A cross carriage moves a sample drawer 253 mm back and forth between two walls 303 mm apart. Datum: middle of its front edge, at the seat of the drawer's guide; x across, y rearward, z up, in mm. Two 8 mm rods lie at x ±122, z -15, with bearings of 15 outside diameter, 45 long on the right and 24 on the left. A drive screw at x 96, z -8 has a nut with a 10.2 body, a flange 22 x 20 x 3.5 and M3 holes 16 apart.

On top sits a linear rail, 9 wide, along x at y 10.5, with M3 screws at x ±30 and ±70. Its block, 40 long, carries the drawer 54 to either side. A motor bracket is held at (-85, 8) and (-85, 36), and a cable chain below at (-93.5, 15) and (-83.5, 15). A fixed pan stands below, up to z -11.9 and out to x ±65. The chain's tray reaches out to x -109 and up to z -22, and screw tips in the floor at x ±124 reach up to z -27. Side walls are at x ±135.5. A hand may press 30 N on the drawer, 174 ahead of the rail. 1,000 a year.

The travel leaves 303 - 253 = 50 mm, so that is the carriage's length, and its ends serve as stops. Bearing bores, rail seat and nut seat must be true to each other, so it is milled from one piece of aluminium 6061 and anodised.

The ends are 26 mm deep to surround the 15 mm bores. They pass 1 mm above the screw tips in the floor, and the left one 1 mm beside the chain's tray, so they must not grow downward or inward there. Between them a channel leaves a 10 mm web, which passes 1.9 mm above the pan. Over its 190 mm span, 40 N of drawer and hand bends the web by only 0.02 mm (section 50 x 10). Twist matters more: 30 N x 174 mm turns it enough to lower the load point by about 0.11 mm.

The nut sits in a pocket 8 mm deep in the rear face, so its flange does not shorten the travel. Two dowel holes beside the rail square it, and two more take pins that limit the drawer's travel. A notch in the front edge leads the cables down to the chain.

The part in build123d (millimetres):

```python
"""Carriage."""

from build123d import *

Y = Vector(0, 1, 0)
Z = Vector(0, 0, 1)
CUT = Mode.SUBTRACT
PITCH = {2: 0.4, 2.5: 0.45, 3: 0.5, 4: 0.7}
CLEAR = {2: 2.4, 2.5: 2.9, 3: 3.4, 4: 4.5}
CHAIN_X = -102.5
LINK_YS = (6, -18)
LINK_HOLES = [(x, 9) for x in (9, 19)]
CROSS = 54
GUIDE_X = 122
GUIDE_Z = 38
BUSH_D = 15
Y_SCREW = (96, 45)
NUT_SEAT = 42
CARRIAGE_W, CARRIAGE_L, CARRIAGE_Z, CARRIAGE_WEB, CARRIAGE_H = 266, 50, 53, 10, 26
RAIL_Y = 10.5
BLOCK_L = 40
RAIL_XS = (-70, -30, 30, 70)
STOP_PINS = [(s * (CROSS + BLOCK_L / 2 + 1.5), RAIL_Y + 7.5) for s in (-1, 1)]
RAIL_W = 9
RAIL_DOWELS = [(x, RAIL_Y + RAIL_W / 2 + 1.5) for x in (-55, 55)]  # the rail is pushed against them
CHAIN_FEET = [(CHAIN_X + x, LINK_YS[0] + y) for x, y in LINK_HOLES]
X_SCREW = (36, 16)
MOUNT_X = -90
MOUNT_HOLES = [(MOUNT_X + 5, y) for y in (8, X_SCREW[0])]


def span(size, middle=0):
    return middle - size / 2, middle + size / 2


def at(points, way=Z):
    """Places on the points, with their z along way."""
    return [Plane(p, z_dir=way).location for p in points]


def level(points, z):
    return [(p[0], p[1], z) for p in points]


def rounded(points, r=0):
    """A polygon; r is one corner radius, or one for each corner."""
    with BuildSketch() as sketch:
        Polygon(*points, align=None)
        for point, radius in zip(points, r if isinstance(r, tuple) else [r] * len(points)):
            if radius:
                fillet(sketch.vertices().sort_by_distance((*point, 0))[0], radius)
    face = sketch.sketch.face()
    return face if face.normal_at().Z > 0 else -face


def oblong(xs, ys, r=0, inset=0):
    (x0, x1), (y0, y1) = (xs[0] + inset, xs[1] - inset), (ys[0] + inset, ys[1] - inset)
    radii = tuple(max(v - inset, 1) if v else 0 for v in (r if isinstance(r, tuple) else [r] * 4))
    return rounded([(x0, y0), (x1, y0), (x1, y1), (x0, y1)], radii)


def prism(face, z0, z1, draft=0, mode=Mode.ADD, on=Plane.XY):
    """Extrudes the face from z0 to z1; with draft it narrows on the way."""
    face = face.moved(on.offset(z0).location)
    extrude(face if z1 > z0 else -face, abs(z1 - z0), taper=draft, mode=mode)


def block(xs, ys, zs, r=0, draft=0, mode=Mode.ADD):
    prism(oblong(xs, ys, r), *zs, draft, mode)


def pegs(d, length, points, way=Z, mode=Mode.ADD):
    with Locations(*at(points, way)):
        Cylinder(d / 2, length, align=(Align.CENTER, Align.CENTER, Align.MIN), mode=mode)


def holes(d, depth, points, way=-Z):
    pegs(d, depth, points, way, CUT)


def tapped(d, depth, points, way=-Z):
    """Blind threads, drilled two pitches deeper."""
    holes(d, depth, points, way)
    holes(d - PITCH[d], depth + 2 * PITCH[d], points, way)


(x, z), half = (Y_SCREW[0], Y_SCREW[1] - CARRIAGE_Z), CARRIAGE_W / 2
with BuildPart() as part:
    block((-half, half), (0, CARRIAGE_L), (-CARRIAGE_H, 0))
    block((12 - GUIDE_X, x - 16), (0, CARRIAGE_L), (-CARRIAGE_H, -CARRIAGE_WEB), mode=CUT)
    block(span(32, x), (NUT_SEAT, 2 * CARRIAGE_L), (-CARRIAGE_H, 0), 5.5, mode=CUT)
    holes(BUSH_D, CARRIAGE_L, [(u, 0, GUIDE_Z - CARRIAGE_Z) for u in (-GUIDE_X, GUIDE_X)], Y)
    holes(10.5, NUT_SEAT, [(x, 0, z)], Y)
    tapped(3, 8, [(u, NUT_SEAT, z) for u in span(16, x)], -Y)
    block(span(11, CHAIN_X - 1), (-10, 9), (-CARRIAGE_WEB, 0), 5.4, mode=CUT)  # the leads go down to the chain
    holes(3, CARRIAGE_WEB, [(u, RAIL_Y, 0) for u in RAIL_XS] + level(CHAIN_FEET + RAIL_DOWELS, 0))
    holes(3.05, CARRIAGE_WEB, level(STOP_PINS, 0))
    holes(CLEAR[3], CARRIAGE_WEB, level(MOUNT_HOLES, 0))

result = part.part
```
